Please design the insulating carrier for three slip rings on top of a fixed, hollow shaft. Heights count from the shaft's top face.

The shaft offers a seat of 25 mm bore, 15 mm deep, which narrows to 18.5 mm below. Its mouth has a 0.5 mm chamfer. An M4 set screw enters it from the side at −7 mm. The rings are 30 mm outside, 25 mm bore and 9 mm high, with 0.3 mm chamfers on all edges; their lower faces lie at 3.5, 15.5 and 27.5 mm. A spacer 3 mm high, 29 mm outside and 25 mm bore, lies on each.

Every ring arrives with an insulated lead, 4 mm thick, already soldered into its bore. The leads go down the shaft. Each ring carries 6 A, with up to 65 V between rings, and a brush presses on it with 2.3 N while circling it. The air is damp and salty, with graphite dust. Yearly need: 2,000.

Since each ring comes with its lead on, the lead must travel down with it. The sleeve therefore has three slots, 120° apart, open at the top. Each ends at its own ring's lower face and is 4.8 mm wide there, for the 4 mm lead.

Glass-filled, flame-retardant PBT insulates and keeps its shape. The mould parts lengthwise, as for a bobbin, so the outside seats need no draft. They are 24.9 mm across, which leaves 0.05 mm a side, for glue in the rings and for sliding into the shaft. Two pins form the bore. It is narrowest, 19.6 mm, level with the lowest ring's foot, and opens by 1° toward both ends.

A collar 29 mm across and 3.5 mm high sits on the shaft and sets the lowest ring's height. The plug below it is 14 mm long. A notch 0.95 mm deep across the plug takes the set screw's tip, which stops both turning and lifting.

The model, in OpenSCAD:

```openscad
// Ring sleeve. The solid's zero is the shaft's top face; heights named _Z or _z count from 42 mm above it.

$fn = 96;
eps = 0.01;

THIRDS = [0, 120, 240];
LEAD_IN = 0.5;
MOULD_FILLET = 0.8;
YAW_TOP_Z = -42;
SET_SCREW_Z = -49;
FLAT_R = 11.5;
FLAT_W = 5;
RING_D = 30;
RING_BORE = 25;
RING_W = 9;
RING_PITCH = 12;
RING_Z = -22;
RING_ROWS = [-RING_PITCH, 0, RING_PITCH];
RING_FOOT_Z = RING_Z - RING_PITCH - RING_W / 2;
SLEEVE_BORE = 19.6;
SLEEVE_PLUG = 14;
SLEEVE_PLAY = 0.1;
SLEEVE_SLOT = 4.8;
SLEEVE_DRAFT = 1;
LAND_D = 29;

outer = (RING_BORE - SLEEVE_PLAY) / 2;
foot_z = YAW_TOP_Z - SLEEVE_PLUG;
top_z = RING_FOOT_Z + 3 * RING_PITCH;

function xy(corner) = [corner[0], corner[1]];

// The arc of radius r that rounds corner p between its neighbours a and b.
function arc(a, p, b, r) =
    let (
        u = (a - p) / norm(a - p),
        w = (b - p) / norm(b - p),
        half = acos(u * w) / 2,
        run = r / tan(half),
        centre = p + (u + w) / norm(u + w) * r / sin(half),
        first = p + u * run,
        last = p + w * run,
        start = atan2(first[1] - centre[1], first[0] - centre[0]),
        sweep = (180 - 2 * half) * sign(cross(p - a, b - p)),
        steps = max(2, ceil($fn * abs(sweep) / 360))
    )
    [
        first,
        for (i = [1 : steps - 1])
            let (t = start + sweep * i / steps)
            centre + r * [cos(t), sin(t)],
        last
    ];

function both_sides(flank) = concat(
    flank,
    [for (i = [len(flank) - 1 : -1 : 0]) [-flank[i][0], flank[i][1], flank[i][2]]]
);

function lean(length, angle) = length * tan(angle);

// A polygon; a third number rounds that corner.
module outline(corners) {
    n = len(corners);
    polygon([
        for (i = [0 : n - 1])
            let (p = xy(corners[i]), r = corners[i][2])
            each (is_num(r)
                ? arc(xy(corners[(i + n - 1) % n]), p, xy(corners[(i + 1) % n]), r)
                : [p])
    ]);
}

// From the foot up: the plug for the yaw shaft, a collar, and the rings' seat.
outside = [
    [outer - LEAD_IN, foot_z],
    [outer, foot_z + LEAD_IN],
    [outer, YAW_TOP_Z, LEAD_IN],
    [LAND_D / 2, YAW_TOP_Z],
    [LAND_D / 2, RING_FOOT_Z],
    [outer, RING_FOOT_Z, LEAD_IN],
    [outer, top_z - LEAD_IN],
    [outer - LEAD_IN, top_z]
];

bore = [
    for (z = [top_z, RING_FOOT_Z, foot_z])
        [SLEEVE_BORE / 2 + lean(abs(z - RING_FOOT_Z), SLEEVE_DRAFT), z]
];

// The set screw's tip stands in it, against turning and lifting.
module sleeve_notch() {
    flank = [[FLAT_W / 2, FLAT_R, LEAD_IN], [FLAT_W / 2 + 2, FLAT_R + 2]];
    translate([0, 0, SET_SCREW_Z - YAW_TOP_Z])
        rotate([0, -90, -90])
            linear_extrude(height = 2 * RING_D, center = true)
                outline(both_sides(flank));
}

module sleeve_slot(foot, top) {
    flank = [
        [SLEEVE_SLOT / 2, foot, MOULD_FILLET],
        [SLEEVE_SLOT / 2 + lean(top - foot, SLEEVE_DRAFT), top]
    ];
    rotate([90, 0, 90])
        linear_extrude(height = RING_D)
            outline(both_sides(flank));
}

difference() {
    translate([0, 0, -YAW_TOP_Z])
        rotate_extrude()
            outline(concat(outside, bore));

    sleeve_notch();

    // each ring's lead slides down a slot of its own
    for (i = [0 : len(THIRDS) - 1])
        rotate([0, 0, THIRDS[i]])
            sleeve_slot(
                RING_Z + RING_ROWS[i] - RING_W / 2 - YAW_TOP_Z,
                top_z - YAW_TOP_Z + eps
            );
}
```
